- Closes the belt drive on the side of a robot's forearm against spatter, dust and knocks.
- Datum: the bend axis where it meets the forearm's flat side face; x runs back along the forearm, z up, heights out from the face.
- The face is rounded about the axis with a radius of 37 mm. It runs back to x = 295, where it widens to z = −72 to +44.
- Inside: a 52 mm pulley on the axis and a 36 mm one at (264, −46), both up to 20 mm high with their shafts; a 32 mm roller at (213, −46), up to 26 mm with its screw; the motor's plate, 4 mm thick on the face, from x = 223.5 to 285.5 and z = −67 to −25, with its lower rear corner rounded to R10; and cable clips at (183, 12) and (51, 0), up to 30 mm.
- The belt runs at heights of 8.5 to 17.5 mm, and passes close to the last screw below.
- M4 taps: (275, 37.5), (288, −14), (177, −42.5), (175, 30), (23, 31.5), (23, −31.5).
- The cover comes off for service. 1,200 a year.

The cover has to follow a curved outline, clear parts up to 30 mm high and take knocks. A sand-cast aluminium shell does this in one piece, without the cost of a large metal mould. It carries no drive load, so it isn't heat treated.

It stands 35 mm high with a 4 mm wall, which leaves 1 mm above the cable clips. Below the motor's plate the wall as cast would leave only 0.6 mm, and a sand-cast wall can be out by about 1 mm, so some covers would foul the plate. So the wall's inside is milled back to z = −68.5 there, from x = 216 to 284 and from the joint up to a height of 6 mm. That leaves a gap of 1.5 mm and a wall of about 3 mm. The sides have 3° of draft, and the outer rim is rounded to R10, so there is no sharp corner to catch.

Six bosses inside carry the screws. Their heads sit in pockets, 26 mm above the joint, below the cover's top. The two pockets at x = 23 cut through the rounded rim, and the heads stand out of it there by up to 0.9 mm, though still within the joint's outline. The cut edges must be deburred, so that nothing catches on them. The boss at (23, −31.5) would stand only 1 mm from the belt as cast, so it is milled back on that side, to a gap of 2.3 mm, from the joint up to a height of 20 mm, just above the belt.

The joint face is milled flat, and the holes are drilled from it. The roof can be cast about 1 mm too low as well, which would use up the gap above the cable clips. So the joint face must be milled 31 mm from the roof's inside, as measured on each casting, which has 2 mm to spare there.

The part in FreeCAD (millimetres):

```python
"""Belt cover. The brief's datum lies at (-735, 70, 0) here; x and z run as in the brief, and heights run along +y."""

import math
import FreeCAD as App
import Part
from FreeCAD import Vector

FOREARM = 735
STOCK = 3
CLEAR = {3: 3.4, 4: 4.5, 5: 5.5, 6: 6.6, 8: 9, 10: 11, 16: 18}
CHEEK_OUT = 70
CHEEK_R = 37
BELT_COVER_HIGH = 35
BELT_COVER_WALL = 4
FAR = Vector(0, 1, 0)


def loop(wheels, y):
    """The outline drawn taut, anticlockwise, round wheels (x, z, radius) at height y; one with a negative radius presses it in."""
    sides = []
    for (x0, z0, r0), (x1, z1, r1) in zip(wheels, wheels[1:] + wheels[:1]):
        sides.append(math.atan2(z1 - z0, x1 - x0) - math.acos((r0 - r1) / math.hypot(x1 - x0, z1 - z0)))

    def rim(wheel, angle):
        x, z, r = wheel
        return Vector(x + r * math.cos(angle), y, z + r * math.sin(angle))

    edges = []
    for i, wheel in enumerate(wheels):
        following = wheels[(i + 1) % len(wheels)]
        before, after = sides[i - 1], sides[i]
        if wheel[2] > 0:
            turn = (after - before) % (2 * math.pi)
        else:
            turn = -((before - after) % (2 * math.pi))
        edges.append(Part.Arc(rim(wheel, before), rim(wheel, before + turn / 2), rim(wheel, after)).toShape())
        edges.append(Part.LineSegment(rim(wheel, after), rim(following, after)).toShape())
    return Part.Wire(edges)


def milled(centre, wide, long, above=2 * STOCK, corner=10.5):
    """A milled face or pocket: all that stands below it, within wide x long, is cut away."""
    box = Part.makeBox(wide, above, long, centre - Vector(wide / 2, above, long / 2))
    upright = [e for e in box.Edges if abs(e.tangentAt(e.FirstParameter).y) > 0.9]
    return box.makeFillet(corner, upright)


BELT_COVER_TAPS = [Vector(x, CHEEK_OUT, z) for x, z in ((-460, 37.5), (-447, -14), (-558, -42.5), (-560, 30), (-712, 31.5), (-712, -31.5))]


def cheek_outline(y, inset=0.0):
    return loop([(x, z, r - inset) for x, z, r in ((-FOREARM, 0, CHEEK_R), (-598, -96, -60), (-517, -43, 29), (-454, -58, 14), (-454, 30, 14), (-505, 5, 40), (-600, 235, -200))], y)


def drafted(bottom, top, inset, draft, radius):
    """The cheek's outline raised from bottom to top with a draft, and rounded along its top edge."""
    narrowing = (top - bottom) * math.tan(math.radians(draft))
    body = Part.makeLoft([cheek_outline(bottom, inset), cheek_outline(top, inset + narrowing)], True, True)
    return body.makeFillet(radius, [e for e in body.Edges if e.CenterOfMass.y > top - 0.01])


def belt_cover_skin():
    return drafted(CHEEK_OUT - 2, CHEEK_OUT + BELT_COVER_HIGH, 0, 3, 10)


def belt_cover_rooms():
    rooms = drafted(CHEEK_OUT - 4, CHEEK_OUT + BELT_COVER_HIGH - BELT_COVER_WALL, BELT_COVER_WALL, 3, 6)
    for point in BELT_COVER_TAPS:
        rooms = rooms.cut(Part.makeCone(4.6, 5.4, BELT_COVER_HIGH + 5, point - FAR * 5, FAR))
    return rooms


BELT_COVER_GRIP = 26
BELT_RELIEF = milled(BELT_COVER_TAPS[-1] + Vector(0, 20, 13.75), 24, 20, 20, 5.5)  # on the boss that the belt runs past
PLATE_RELIEF = milled(Vector(-485, CHEEK_OUT + 6, -62.5), 68, 12, 6, 5.5)  # on the wall below the motor's plate
BELT_COVER_CUTS = [milled(Vector(-600, CHEEK_OUT, 0), 520, 320), BELT_RELIEF, PLATE_RELIEF]
BELT_COVER_CUTS += [Part.makeCylinder(8 / 2, 10, point + FAR * BELT_COVER_GRIP, FAR) for point in BELT_COVER_TAPS]
BELT_COVER_CUTS += [Part.makeCylinder(CLEAR[4] / 2, BELT_COVER_GRIP + 1, point, FAR) for point in BELT_COVER_TAPS]

cover = belt_cover_skin().cut(belt_cover_rooms())
for piece in BELT_COVER_CUTS:
    cover = cover.cut(piece)

result = cover.removeSplitter()
Part.show(result)
```
